- Shuts the inner end of a rotating auger drum against sludge that the flights pack there. Shaft seals lie deeper inside.
- Datum: the auger's axis.
- The drum is a stainless steel tube, 174 mm inside. The ring is fixed in it and turns with it at 50 r/min.
- A fixed tube, 160 mm outside, runs through the middle. The two must never touch.
- Allow 1 mm of eccentricity between the two.
- The slurry holds sand and stones; the room behind is flushed with a hose now and then.
- Submerged to 30 m, with equal pressure on both sides.
- Number needed: 120 a year.

With equal pressure on both sides the ring carries no load. It only has to keep coarse grit away from the seals, and a close running gap does that without a rubbing lip that grit would soon wear out.

The bore is 163 mm, which gives 1.5 mm all round the fixed tube. That covers the 1 mm of eccentricity with half a millimetre to spare, and holds back anything larger than fine gravel. What does get in is flushed out.

Outside it is 173.7 mm, so it slips into the drum with 0.3 mm of play for welding. Between the two diameters only 5.35 mm of metal is left. At 4 mm thick that is enough to carry a weld at its outer edge.

It is laser-cut from grade 304, like the drum, and needs no turning: the gap is far wider than the laser's error.

The part in OpenSCAD (millimetres):

```openscad
// Drum ring. Shuts the drum's inner end down to a running gap round the tube, against the sludge that the flights pack there.

$fn = 360;

SLIP = 0.3;  // play of a piece that is welded into a cut hole
DRUM_D = 180;
DRUM_WALL = 3;
DRUM_RING_T = 4;
DRUM_RING_GAP = 1.5;
TUBE_D = 160;
bore = TUBE_D + 2 * DRUM_RING_GAP;
outside = DRUM_D - 2 * DRUM_WALL - SLIP;
wide = DRUM_RING_T;
eps = 0.01;

difference() {
    cylinder(d = outside, h = wide);
    translate([0, 0, -eps])
        cylinder(d = bore, h = wide + 2 * eps);
}
```
